- Covers two power cables, 8 and 10 mm thick, on their way up the outside of a robot's column and into it.
- Heights count from the floor. A cover ends below at 1,440; the cables leave it there.
- They enter the column through two bushed holes at 2,760 and 2,840, on the column's centre line. The bushes' collars are 29 across and stand 1.5 proud.
- The column's outer face is flat and 120 deep. It can take M6 threads on a rib 20 in front of the centre line.
- The cables need a bend radius of 3.3 times their thickness.
- People walk past, so the cables need a cover and no screw head may stick out.
- 300 a year, -10 to 40 °C, anodising bath 3 m long.

A closed tube needs no lid and no clips. Stock box tube in 6063, 38.1 x 63.5 mm with a 1.6 mm wall, is sawn to 1,540 mm, drilled and anodised; it fits the bath. The inside depth of 34.9 mm lets the 10 mm cable lean into its hole at 45°, so that its 33 mm bends fit.

The duct starts at 1,450 mm, 10 mm over the cover below, and ends at 2,990, 150 mm above the upper cable hole.

Two holes of 30 mm face the column's bushes. They pass over the 29 mm collars, so the duct lies flat on the column and the cables never touch the edges of these holes. The sawn lower end is bare, though, and the hanging cables could chafe on it as the robot moves. So both cables together wear 60 mm of plastic spiral wrap there, 30 mm to each side of the edge, tied to them at both ends. It is tied on while they still hang 50 mm low, and goes up into the duct with them.

Each M6 screw sits inside, 60 mm from an end. The near wall has a 6.6 mm hole, and the outer wall one of 13 mm, through which head and key go in. Nothing stands out into the aisle, and one hex key fits both screws.

The part in build123d (millimetres):

```python
"""Right duct. A harness duct for a column's outer face, which lies at its -x side; -y is the front, and z = 0 is the duct's lower end, 1450 over the floor."""

from build123d import *

CLEAR = {3: 3.4, 4: 4.5, 5: 5.5, 6: 6.6, 8: 9, 10: 11}  # ISO 273 medium holes
CABLE_HOLE = 25
RIB_YS = (-20, 20)
DUCT_W, DUCT_D, DUCT_WALL, DUCT_SCREW = 38.1, 63.5, 1.6, 60
DUCT_ZS = {1: (1450, 2990), -1: (1110, 1650)}
HARNESS_IN_ZS = (2760, 2840)
PX = (1, 0, 0)
PY = (0, 1, 0)
PZ = (0, 0, 1)
CUT = Mode.SUBTRACT
ON_BASE = (Align.CENTER, Align.CENTER, Align.MIN)


def place(at=(0, 0, 0), axis=PZ, x=None):
    """The place of a piece whose own z points along axis."""
    return Location(Plane(at, x_dir=x or (PY if abs(axis[0]) > 0.9 else PX), z_dir=axis))


def about(size, middle=0):
    return middle - size / 2, middle + size / 2


def block(xs, ys, zs, mode=Mode.ADD, copies=((0, 0, 0),)):
    with Locations(*copies), Locations((sum(xs) / 2, sum(ys) / 2, sum(zs) / 2)):
        Box(abs(xs[1] - xs[0]), abs(ys[1] - ys[0]), abs(zs[1] - zs[0]), mode=mode)


def rods(points, way, d, length, mode=Mode.ADD):
    with Locations(*[place(p, way) for p in points]):
        Cylinder(d / 2, length, align=ON_BASE, mode=mode)


def holes(points, way, d, depth):
    """Holes from each point along way. A tapped one has its thread's major diameter."""
    if points:
        rods(points, way, d, depth, CUT)


def duct_screw_zs(side):
    return DUCT_ZS[side][0] + DUCT_SCREW, DUCT_ZS[side][1] - DUCT_SCREW


side = 1

z0, z1 = DUCT_ZS[side]
with BuildPart() as duct:
    block(about(DUCT_W), about(DUCT_D), (0, z1 - z0))  # the cables wear spiral wrap where they pass its lower end
    block(about(DUCT_W - 2 * DUCT_WALL), about(DUCT_D - 2 * DUCT_WALL), (0, z1 - z0), CUT)
    holes([(-side * DUCT_W / 2, RIB_YS[0], z - z0) for z in duct_screw_zs(side)], (side, 0, 0), CLEAR[6], DUCT_WALL)
    holes([(side * DUCT_W / 2, RIB_YS[0], z - z0) for z in duct_screw_zs(side)], (-side, 0, 0), 13, DUCT_WALL)  # for screw and key
    if side > 0:
        holes([(-DUCT_W / 2, 0, z - z0) for z in HARNESS_IN_ZS], PX, CABLE_HOLE + 5, DUCT_WALL)

result = duct.part
```
